A cabin hangs under an aircraft's hub by one hanger on each side. Both sides are the same, so one design turned round must serve. Datum: hub axis and ground; y outward, z up.

Above: the hub's lower plate, 2 mm thick, underside at z = 287, with two 3.2 mm holes at y = 76, 11 mm either side of the middle. Beside: the cabin's wall, whose outer face passes through y = 122 at z = 0 and leans inward by 6°. It has a 4.5 mm hole for an M4 bolt at y = 93.6, z = 270.5, with a nut fixed behind.

The wall is a thin formed shell and may sit 1 mm in or out. A drawer's front lies on the same wall and ends at z = 261.5; stay above it.

At full thrust each hanger carries 65 N downward. The joint is opened for service. Outdoors. Yearly need: 60.

Two faces at a fixed angle, a small load and 60 pieces a year: this is a bent angle. I laser-cut it from 2 mm aluminium 5052-H32, which bends without cracking at a 2 mm inside radius, and tumble it.

The flange lies under the hub plate and the leg lies flat on the outside of the wall. As the wall leans, the inside angle is 96°, not square. The leg ends at z = 263, just above the drawer's front, with about 5 mm of metal below the bolt hole.

The load hangs about 19 mm outside the two screws and bends the flange there. At 42 mm wide, less two slots, the stress is 65 N x 19 mm / 23.5 mm³ = 53 MPa, about a quarter of yield.

The screw holes are slots, 6 x 3.4 mm, lengthwise toward the wall. They let the leg move 1.5 mm either way, so it is set against the real shell and the bolt doesn't pull the wall out of shape.

CAD program (FreeCAD, mm):

```python
"""Hanger. An angle: the flange lies under the hub, the leg on the left wall."""

import math
import FreeCAD as App
import Part
from FreeCAD import Vector


def sin(degrees):
    return math.sin(math.radians(degrees))


def cos(degrees):
    return math.cos(math.radians(degrees))


def tan(degrees):
    return math.tan(math.radians(degrees))


M4_CLEAR = 4.5
ARM_Z = 304
CLAMP_H = 30
PLATE_T = 2
LOWER_Z = ARM_Z - CLAMP_H / 2 - PLATE_T
SIDE = 122
LEAN = 6
LEFT_WALL = App.Placement(Vector(0, SIDE, 0), App.Rotation(Vector(-1, 0, 0), Vector(0, -sin(LEAN), cos(LEAN)), Vector(0, cos(LEAN), sin(LEAN)), "ZXY"))  # the left wall: x backward, y up along it, z out of it
HANGER_W, HANGER_T, HANGER_BEND, HANGER_IN, HANGER_FOOT = 42, 2, 2, 68, 263
HANGER_SCREWS, HANGER_SLOT, HANGER_BOLT_V = [(-11, 76), (11, 76)], (6, 3.4), 272  # slots: each leg is set to its wall at a trial fit of the bare plate


def wall_y(z, depth=0):
    """Half the cabin's width in the bay, at that height and depth under the skin."""
    return SIDE - z * tan(LEAN) - depth / cos(LEAN)


def fillet_at(shape, point, radius):
    """Round the edge along x whose middle is at the point."""
    edges = [e for e in shape.Edges if e.CenterOfMass.distanceToPoint(point) < 0.01]
    return shape.makeFillet(radius, edges)


def slot(x, y, z, length, width, depth):
    """A slot along y, cut down from z."""
    r, h = width / 2, (length - width) / 2
    a, b = Vector(x + r, y - h, z), Vector(x + r, y + h, z)
    c, d = Vector(x - r, y + h, z), Vector(x - r, y - h, z)
    wire = Part.Wire([
        Part.LineSegment(a, b).toShape(),
        Part.Arc(b, Vector(x, y + h + r, z), c).toShape(),
        Part.LineSegment(c, d).toShape(),
        Part.Arc(d, Vector(x, y - h - r, z), a).toShape(),
    ])
    return Part.Face(wire).extrude(Vector(0, 0, -depth))


inner = LOWER_Z - HANGER_T
foot, heel = Vector(0, wall_y(HANGER_FOOT), HANGER_FOOT), Vector(0, wall_y(inner), inner)
out = Vector(0, cos(LEAN), sin(LEAN)) * HANGER_T
corner = Vector(0, wall_y(LOWER_Z, -HANGER_T), LOWER_Z)

points = [Vector(0, HANGER_IN, inner), heel, foot, foot + out, corner, Vector(0, HANGER_IN, LOWER_Z)]
profile = Part.Face(Part.makePolygon(points + [points[0]]))
part = profile.translated(Vector(-HANGER_W / 2, 0, 0)).extrude(Vector(HANGER_W, 0, 0))
part = fillet_at(part, heel, HANGER_BEND)
part = fillet_at(part, corner, HANGER_BEND + HANGER_T)

for x, y in HANGER_SCREWS:
    part = part.cut(slot(x, y, LOWER_Z, *HANGER_SLOT, HANGER_T))
part = part.cut(Part.makeCylinder(M4_CLEAR / 2, HANGER_T, LEFT_WALL.multVec(Vector(0, HANGER_BOLT_V, 0)), out))

result = part
Part.show(result)
```
